Design the wrap-round cover for the magazine lift on a plasma cleaner's right side, open above so that operators can change magazines, whose hands will rest on its edge; 40 a year, without dies. From the cabinet's side, front face and floor: the lift's shelf reaches 393 mm out, its table, at most 830 high, comes to 15 behind the front face and its magazines to 53, a bottom pan lies 406 high as far as 146 out and then rises to 462 at the outer wall, and a rear hood stands at 912 high on M5 screws 37, 202 and 367 out and 747 back. The outer wall needs an opening of 188 × 39 centred 338 back and 845 high, with four M3 threads 99 and 24.5 from its centre, and a hand opening to the slide behind a plate screwed on with M5 at 378.5 and 700.5 back, 523 and 623 high. The front wall is notched beside the cabinet, to 30 out and from 544 to 599 high. A ledge and two tabs, made apart and welded inside, hold the cover to the shelf and the cabinet.

Three walls round a lift, with no tooling, suit one laser-cut blank of 1.5 mm DC01, folded on the brake and powder coated. It measures 398 × 760 mm in plan and 506 high, and its outer wall clears the shelf by 5.5 mm. Front and rear walls are cut along the pan's slope.

The top edges are folded inward, so hands that come from outside meet a bend instead of a cut edge, and the long walls are stiffened. But the rims' inner edges are still cut sheet, level with the top, and so are 23 mm of the outer wall at the front corner, where no rim fits, and the rims' ends beside them. Left square, they could cut a resting hand, so they are rounded to a radius of 0.5 mm on both faces of the blank, before it is folded. The front rim is 28 deep, which leaves 25 mm to the nearest magazine; the side rim is 15, and the rear one 24, to seat the hood. The rims are folded before the walls, while the blank still lies flat.

The hand opening is 296 × 80, inside its plate's screws. A hand reaches in past its edge, so this is rounded on the blank like the rims' edges. An M5 thread would have fewer than two turns in 1.5 mm sheet, so the holes take pressed-in clinch nuts.

The model, in OpenSCAD:

```openscad
// Right wing cover. x runs outward from 2 mm off the cabinet's side, y back from
// its front face, and z up from the top of the lift's shelf, 500 mm above the floor.

$fn = 96;
eps = 0.01;

function both(half, middle = 0) = [middle - half, middle + half];
function grid(us, vs) = [for (u = us, v = vs) [u, v]];
function around(centre, pattern) = [for (p = pattern) centre + p];

CLINCH_HOLE_3 = 4.2;
CLINCH_HOLE_5 = 6.4;
DEPTH = 760;
SHEET = 1.5;
CORNER_GAP = 0.2;
EDGE_R = 0.5;  // on the cut edges that hands meet, rounded on the blank
BEND = 2 * SHEET;
RELIEF = BEND + 0.5;
WING_W = 398;
WING_RIM = 412;
WING_EDGE = -38;
WING_KEEL = -94;
WING_KINK = 144;
RIM_FRONT = 28;
RIM_SIDE = 15;
RIM_BACK = 24;
HOOD_SCREWS = grid([35, 200, 365], [DEPTH - 13]);
NOTCH_W = 28;
NOTCH_ZS = [44, 99];
SLOT_AT = [338, 345];
SLOT_W = 188;
SLOT_H = 39;
SLOT_NUTS = around(SLOT_AT, grid(both(99), both(24.5)));
ACCESS_AT = [539.5, 68];
HAND_AT = ACCESS_AT + [0, 5];
HAND = [2 * 148, 2 * 40];
HAND_R = 8;
ACCESS_SCREWS = around(ACCESS_AT, grid(both(161), [-45, 55]));
ACCESS_SPARES = around(ACCESS_AT, grid([0], [-45, 55]));

wall = WING_W - SHEET;
below = WING_RIM - 10;

// Extrudes a YZ profile along x.
module along_x(xs) {
    translate([xs[0], 0, 0])
        rotate([90, 0, 90])
            linear_extrude(xs[1] - xs[0])
                children();
}

// Extrudes an XZ profile along y.
module along_y(ys) {
    translate([0, ys[1], 0])
        rotate([90, 0, 0])
            linear_extrude(ys[1] - ys[0])
                children();
}

// Rectangle from the origin, with only the corner at the origin rounded.
module one_round(w, h, r) {
    hull() {
        translate([r, r]) circle(r);
        translate([r, 0]) square([w - r, h]);
        translate([0, r]) square([w, h - r]);
    }
}

// Section of sheet bent square: outer corner at the origin, legs along +x and +y.
module folded(w, h) {
    difference() {
        one_round(w, h, BEND);
        translate([SHEET, SHEET]) one_round(w, h, SHEET);
    }
}

module rounded(size, r) {
    offset(r = r) square(size - [2 * r, 2 * r], center = true);
}

module holes(points, d) {
    for (p = points) translate(p) circle(d = d);
}

// Section of what rounding takes off a cut edge. The edge lies on x = 0, and the
// sheet beyond it, between y = 0 and SHEET.
module waste() {
    difference() {
        translate([-eps, -eps]) square([EDGE_R + eps, SHEET + 2 * eps]);
        translate([-1, EDGE_R]) square([2, SHEET - 2 * EDGE_R]);
        holes([[EDGE_R, EDGE_R], [EDGE_R, SHEET - EDGE_R]], 2 * EDGE_R, $fn = 24);
    }
}

// Sweeps a section along a straight run and round a quarter turn about z.
module swept(run) {
    rotate([90, 0, 0]) linear_extrude(run) children();
    rotate_extrude(angle = 90) children();
}

// Sweeps a section round the outline of rounded(size, r).
module along_edge(size, r) {
    for (turn = [0 : 3]) {
        half = (turn % 2 == 0 ? size : [size[1], size[0]]) / 2 - [r, r];
        rotate(90 * turn)
            translate([half[0], half[1], 0])
                swept(2 * half[1])
                    translate([r, 0]) children();
    }
}

// What rounding takes off the end of a rim w deep. The rim lies below z = 0 and
// runs along +x from its bend, whose axis is z.
module rim_end(w) {
    rotate(90)
        swept(w - BEND + eps)
            translate([BEND - SHEET, 0]) rotate(-90) waste();
}

// Flat piece of sheet with its edges rounded.
module tab(size, r) {
    difference() {
        linear_extrude(SHEET) rounded(size, r);
        along_edge(size, r) mirror([1, 0]) waste();
    }
}

module wing() {
    translate([0, 0, WING_KEEL])
        linear_extrude(WING_RIM - RELIEF - WING_KEEL) {
            translate([WING_W, 0])
                mirror([1, 0]) folded(WING_W, DEPTH / 2 + 1);
            translate([WING_W, DEPTH])
                rotate(180) folded(WING_W, DEPTH / 2 + 1);
        }
}

module rims() {
    along_x([0, WING_W - RELIEF]) {
        translate([0, WING_RIM])
            mirror([0, 1]) folded(RIM_FRONT, WING_RIM - below);
        translate([DEPTH, WING_RIM])
            rotate(180) folded(RIM_BACK, WING_RIM - below);
    }
    along_y([RIM_FRONT + CORNER_GAP, DEPTH - RIM_BACK - CORNER_GAP])
        translate([WING_W, WING_RIM])
            rotate(180) folded(RIM_SIDE, WING_RIM - below);
    for (ys = [[RELIEF, RIM_FRONT - SHEET], [DEPTH - RIM_BACK + SHEET, DEPTH - RELIEF]])
        translate([wall, (ys[0] + ys[1]) / 2, (below + WING_RIM) / 2])
            rotate([90, 0, 90])
                tab([ys[1] - ys[0], WING_RIM - below], 2, $fn = 24);
}

difference() {
    union() {
        wing();
        rims();
    }

    // sloping lower edge
    along_y([-eps, DEPTH + eps])
        polygon([
            [WING_KINK, WING_KEEL],
            [WING_KINK, WING_KEEL - eps],
            [WING_W + eps, WING_KEEL - eps],
            [WING_W + eps, WING_EDGE],
            [WING_W - BEND, WING_EDGE]
        ]);

    // notch in the front
    translate([-eps, -eps, NOTCH_ZS[0]])
        cube([NOTCH_W + eps, SHEET + 2 * eps, NOTCH_ZS[1] - NOTCH_ZS[0]]);

    // slot and access openings with their screw holes
    along_x([wall - eps, WING_W + eps]) {
        translate(SLOT_AT) rounded([SLOT_W, SLOT_H], 5);
        holes(SLOT_NUTS, CLINCH_HOLE_3);
        translate(HAND_AT) rounded(HAND, HAND_R);
        holes(ACCESS_SCREWS, CLINCH_HOLE_5);
        holes(ACCESS_SPARES, 4);
    }

    // rounding of the rims' inner edges, of their ends at the front corner, and of
    // the hand opening
    along_x([-eps, WING_W - RELIEF + eps]) {
        translate([RIM_FRONT, WING_RIM - SHEET]) mirror([1, 0]) waste();
        translate([DEPTH - RIM_BACK, WING_RIM - SHEET]) waste();
    }
    along_y([RIM_FRONT + CORNER_GAP - eps, DEPTH - RIM_BACK - CORNER_GAP + eps])
        translate([WING_W - RIM_SIDE, WING_RIM - SHEET]) waste();
    translate([WING_W - RELIEF, BEND, WING_RIM - BEND])
        rotate([90, 0, 90]) rim_end(RIM_FRONT);
    translate([WING_W - BEND, RIM_FRONT + CORNER_GAP, WING_RIM - BEND])
        rotate([90, 0, 0]) mirror([1, 0, 0]) rim_end(RIM_SIDE);
    translate([wall, HAND_AT[0], HAND_AT[1]])
        rotate([90, 0, 90]) along_edge(HAND, HAND_R) waste();

    // hood screws
    translate([0, 0, WING_RIM - SHEET - eps])
        linear_extrude(SHEET + 2 * eps)
            holes(HOOD_SCREWS, CLINCH_HOLE_5);
}
```
